- Covers the motor room on the side of a paint robot's elbow. The motor comes out through this opening.
- Datum: the elbow's axis, x forward, y up, in mm.
- Seat outline: (−204, 38), (−173, −66), (−135, −95), (−80, −107), (96, −82), (106, 18), (−48, 100), (−126, 95), with 8 mm corners. The seat is 13 mm wide, with a gasket on it.
- The motor ends 36 mm inside the seat.
- Outside, the cover may stand 20 mm proud.
- Workpieces may bump it: 500 N at the middle.
- Air at up to 4 kPa inside; overspray and thinner outside.
- 200 a year.

A bump in the middle of a span of about 310 × 207 mm is the hardest load. The cover is a shallow dish: a 7 mm rim, and a crown that rises to 12 mm with a roof 6 mm thick. At 500 N the roof sees roughly 1.4 × 500 / 6² = 19 MPa, which A356 bears well.

The crown's flanks lean in by 25°, so paint wipes off them. The hollow beneath keeps the metal near one thickness, which helps the casting to freeze evenly.

Sand casting gives the dish and the odd outline from one cheap pattern; a pressing tool would not pay at 200 a year. The rim has 2° of draft. The joint face is milled.

Ten M5 screws hold it: one at each corner, and one more in each of the two longest sides. Their seats are spot-faced, 11 mm across, because button heads would tilt on cast skin.

The model, in build123d:

```python
"""Elbow side cover."""

import functools
from collections import namedtuple
from build123d import *

X, Y, Z = Vector(1, 0, 0), Vector(0, 1, 0), Vector(0, 0, 1)
PITCH = {3: 0.5, 4: 0.7, 5: 0.8, 6: 1, 8: 1.25, 10: 1.5, 12: 1.75, 16: 2, 20: 2.5}
CLEAR = {3: 3.4, 4: 4.5, 5: 5.5, 6: 6.6, 8: 9, 10: 11, 12: 13.5, 16: 17.5, 20: 24}
SPOT_FACE = {5: (11, 0.8), 10: (18, 0.8)}  # across and deep: it takes the cast skin from under a head
TAP_RUN_OUT = 2.5  # pitches of drilled hole under a blind thread
Holes = namedtuple("Holes", "plane at d depth kind sink", defaults=("drill", None))
Lid = namedtuple("Lid", "plane outline radius screws rim d", defaults=(5,))  # outline: corners, or a diameter


def face(origin, normal, across=None):
    normal = Vector(normal)
    return Plane(origin, x_dir=across or (Y if abs(normal.X) > 0.99 else X), z_dir=normal)


def on(plane, x=0, y=0, z=0, turn=0, flip=False):
    return Plane(plane.location * Pos(x, y, z) * Rot(0, 0, turn) * Rot(180 * flip, 0, 0))


def inset(points, by):
    """The corners of an anticlockwise outline, moved inward."""
    out = []
    for a, b, c in zip(points[-1:] + points, points, points[1:] + points[:1]):
        n, m = Z.cross(Vector(b) - Vector(a)).normalized(), Z.cross(Vector(c) - Vector(b)).normalized()
        p = Vector(b) + (n + m) * (by / (1 + n.dot(m)))
        out.append((p.X, p.Y))
    return out


def outline(plane, shape, radius=0):
    """A circle of a diameter, or a polygon with rounded corners."""
    with BuildSketch(plane) as sketch:
        if isinstance(shape, list):
            turn = sum(a[0] * b[1] - a[1] * b[0] for a, b in zip(shape, shape[1:] + shape[:1]))
            Polygon(*(shape if turn > 0 else shape[::-1]), align=None)
            if radius:
                fillet(sketch.vertices(), radius)
        else:
            Circle(shape / 2)
    return sketch.sketch


def pad(plane, shape, height, radius=0, draft=0, mode=Mode.ADD):
    extrude(outline(plane, shape, radius), amount=height, taper=draft, mode=mode)


def turned(profile, plane=Plane.XY, mode=Mode.ADD):
    """Revolves (diameter, z) corners about the plane's z; a third number chamfers that corner."""
    points = []
    for a, b, c in zip(profile[-1:] + profile, profile, profile[1:] + profile[:1]):
        here = Vector(b[0] / 2, b[1])
        points += [here + (Vector(p[0] / 2, p[1]) - here).normalized() * b[2] for p in (a, c)] if len(b) > 2 else [here]
    section = Plane(plane.origin, x_dir=plane.x_dir, z_dir=-plane.y_dir)
    revolve(outline(section, [(p.X, p.Y) for p in points]), Axis(plane.origin, plane.z_dir), mode=mode)


def drilled(*patterns):
    for holes in patterns:
        if holes.kind in ("blind", "pin"):  # it ends in the drill's point
            for p in holes.at:
                turned([(0, 0), (holes.d, 0), (holes.d, -holes.depth), (0, -holes.depth - 0.3 * holes.d)], on(holes.plane, *p), Mode.SUBTRACT)
            continue
        steps = [holes.sink] * bool(holes.sink) + [(holes.d, holes.depth)]
        if holes.kind == "tap":
            steps.append((round(holes.d - PITCH[holes.d] + 0.01, 1), holes.depth + TAP_RUN_OUT * PITCH[holes.d]))
        add([Solid.make_cylinder(d / 2, depth, on(holes.plane, *p, flip=True)) for p in holes.at for d, depth in steps], mode=Mode.SUBTRACT)


HOOD_RIM = 7
SIDE_OUTLINE = [(-204, 38), (-173, -66), (-135, -95), (-80, -107), (96, -82), (106, 18), (-48, 100), (-126, 95)]
SIDE_SCREWS = inset(SIDE_OUTLINE, 7)
SIDE_COVER = Lid(face((0, -226, 0), -Y), SIDE_OUTLINE, 8, SIDE_SCREWS + [(8, -87.5), (26, 52.7)], 13)
SIDE_CROWN = 12
SIDE_HOLES = Holes(Plane.XY.offset(HOOD_RIM), SIDE_COVER.screws, CLEAR[5], HOOD_RIM, sink=SPOT_FACE[5])


@functools.cache
def side_cover_casting():
    with BuildPart() as cover:
        pad(Plane.XY, SIDE_OUTLINE, HOOD_RIM, SIDE_COVER.radius, 2)
        pad(Plane.XY.offset(HOOD_RIM), inset(SIDE_OUTLINE, 13), SIDE_CROWN - HOOD_RIM, 10, 25)
        pad(Plane.XY, inset(SIDE_OUTLINE, 19), SIDE_CROWN - 6, 10, 30, Mode.SUBTRACT)
    return cover.part


with BuildPart() as cover:
    add(side_cover_casting())
    drilled(SIDE_HOLES)

result = cover.part
```
